This cover closes one long side of a transfer cart between seams at x = ±1,005 mm, from 70 mm above the floor to the deck's underside at 542 mm; 60 are needed a year, and it must take kicks and be removable by one person. With x from the cart's middle and z from the floor, M8 screws hold it at z = 496 (x = -478, 63, 552 and ±990), at z = 102 (x = ±990) and at (110, 105). It must leave access to a drawer 560 mm wide from z = 207 to 409, centred at x = 85, with slides 19 mm thick on both its sides, a 126 mm wheel hub to be greased at (-512, 125), 30 mm crank stubs at (±920, 262), 40 mm stop buttons at (±914, 488), and lifting eyes at x = -754 and 688, z = 492; touch edges at (±905, 417) have M5 studs 56 mm to each side and a plugged lead 78 mm inward.

Everything lies in one plane, so the cover is a single flat sheet of S235, laser cut with all its openings and then painted. At 2,009 × 470 × 3 mm it weighs about 17 kg, which one person can lift off.

Each opening follows the hand or tool that uses it. The drawer gets 602 × 230 mm, with 21 mm at each side: 19 for the slide and 2 of play. An arch 156 mm wide exposes the whole hub for greasing, with 15 mm to each side. The stop buttons have 80 mm holes, a ring of 20 mm for the fingers, and the cranks 82 mm. The lifting eyes get notches 185 mm wide, open at the top, so that shackles can swing.

The drawer's opening leaves a band 124 mm high below it. The screw at (110, 105) holds that band near its middle, where a kick would bend it most.

Screw holes are 9 mm, which lets the M8 screws shift by only 0.5 mm each way. A welded frame 2 m long can stray by more, so its M8 threads must be drilled and tapped after welding, through a template that has this cover's screw places but guides the 6.8 mm drill closely; in 9 mm holes it could stray by 1.1 mm.

The part in build123d (millimetres):

```python
"""Near skirt, drawn flat as seen from outside: X runs from the cart's middle, Y is the height above the floor (z in the brief), Z points outward."""

from build123d import *

SIDES = ENDS = (-1, 1)  # near and far side; rear and front end
CUT = Mode.SUBTRACT
CLEAR = {3: 3.4, 4: 4.5, 5: 5.5, 6: 6.6, 8: 9, 10: 11, 12: 13.5, 16: 17.5, 20: 22}  # ISO 273 medium


def pair(x, y=0):
    return [(-x, y), (x, y)]


LENGTH = 2200
HEIGHT = 550
END_X = LENGTH / 2
DECK_T = 8
SKIN, SKIRT_LOW, SKIRT_TOP = 3, 70, 540
CORNER_LEG = 95
SEAM = 1
SEAM_X = END_X - CORNER_LEG
SCREW_TOP, SCREW_LOW = 496, 102
PANEL_EDGE = 15
SIDE_SCREWS = (-478, 63, 552)
SILL_SCREW_XS, SILL_SCREW_Z = {-1: (110,), 1: (-360, 465)}, 105  # by side; this cover is the near one, -1
POCKET_W, LUG_XS = 185, (-754, 688)
STOP_X, STOP_Z, STOP_HOLE = 914, 488, 80
CRANK_X, CRANK_Z, CRANK_HOLE = 920, 262, 82
ARCH_W, ARCH_TOP = 156, 206
WINDOW_X, WINDOW_Z, WINDOW_W, WINDOW_H, WINDOW_R = 85, 309, 602, 230, 8
SIDE_EDGE_X = 905
SIDE_EDGE_Z = 417
EDGE_STUD, EDGE_LEAD, EDGE_LEAD_HOLE = 56, 78, 17
HATCH_GAP = 2
HINGE_L = 60
KNUCKLE_D = 6
DOOR_XS = (-340, 444)
DOOR_TOP = 450
DOOR_HINGE_ZS = (160, 380)
DOOR_HINGE_X = DOOR_XS[0] + HATCH_GAP / 2
BEAM_H = 100
FRAME_TOP = HEIGHT - DECK_T
DRIVE_X = -512


def holes(d, at):
    """Round holes in the open sketch."""
    with Locations(*at):
        Circle(d / 2, mode=CUT)


RIM_SCREWS = [(x, SCREW_TOP) for x in SIDE_SCREWS] + pair(SEAM_X - PANEL_EDGE, SCREW_TOP) + pair(SEAM_X - PANEL_EDGE, SCREW_LOW)
SKIRT_SCREWS = {s: RIM_SCREWS + [(x, SILL_SCREW_Z) for x in SILL_SCREW_XS[s]] for s in SIDES}


def panel_blank(seam, screws, edge_at, edge_z):
    """A panel between two seams, with the holes for its screws and its two touch edges."""
    with BuildSketch() as blank:
        with Locations((0, (SKIRT_LOW + SKIRT_TOP) / 2)):
            RectangleRounded(2 * seam - SEAM, SKIRT_TOP - SKIRT_LOW, 2)
        holes(CLEAR[8], screws)
        holes(CLEAR[5], pair(edge_at - EDGE_STUD, edge_z) + pair(edge_at + EDGE_STUD, edge_z))
        holes(EDGE_LEAD_HOLE, pair(edge_at - EDGE_LEAD, edge_z))
    return blank.sketch


def knuckle_gaps(x, zs):
    with Locations(*[(x, z) for z in zs]):
        Rectangle(KNUCKLE_D + 2, HINGE_L + 2, mode=CUT)


s = -1

with BuildPart() as panel:
    with BuildSketch():
        add(panel_blank(SEAM_X, [(-s * x, z) for x, z in SKIRT_SCREWS[s]], SIDE_EDGE_X, SIDE_EDGE_Z))
        holes(STOP_HOLE, pair(STOP_X, STOP_Z))
        holes(CRANK_HOLE, pair(CRANK_X, CRANK_Z))
        with Locations(*[(-s * x, FRAME_TOP) for x in LUG_XS]):
            RectangleRounded(POCKET_W, 2 * BEAM_H, 3, mode=CUT)
        with Locations((-s * DRIVE_X, SKIRT_LOW)):
            SlotOverall(2 * (ARCH_TOP - SKIRT_LOW), ARCH_W, rotation=90, mode=CUT)
        if s < 0:
            with Locations((WINDOW_X, WINDOW_Z)):
                RectangleRounded(WINDOW_W, WINDOW_H, WINDOW_R, mode=CUT)
        else:
            with Locations((-sum(DOOR_XS) / 2, SKIRT_LOW)):
                RectangleRounded(DOOR_XS[1] - DOOR_XS[0], 2 * (DOOR_TOP - SKIRT_LOW), 3, mode=CUT)
            knuckle_gaps(-DOOR_HINGE_X, DOOR_HINGE_ZS)
    extrude(amount=SKIN)

result = panel.part
```
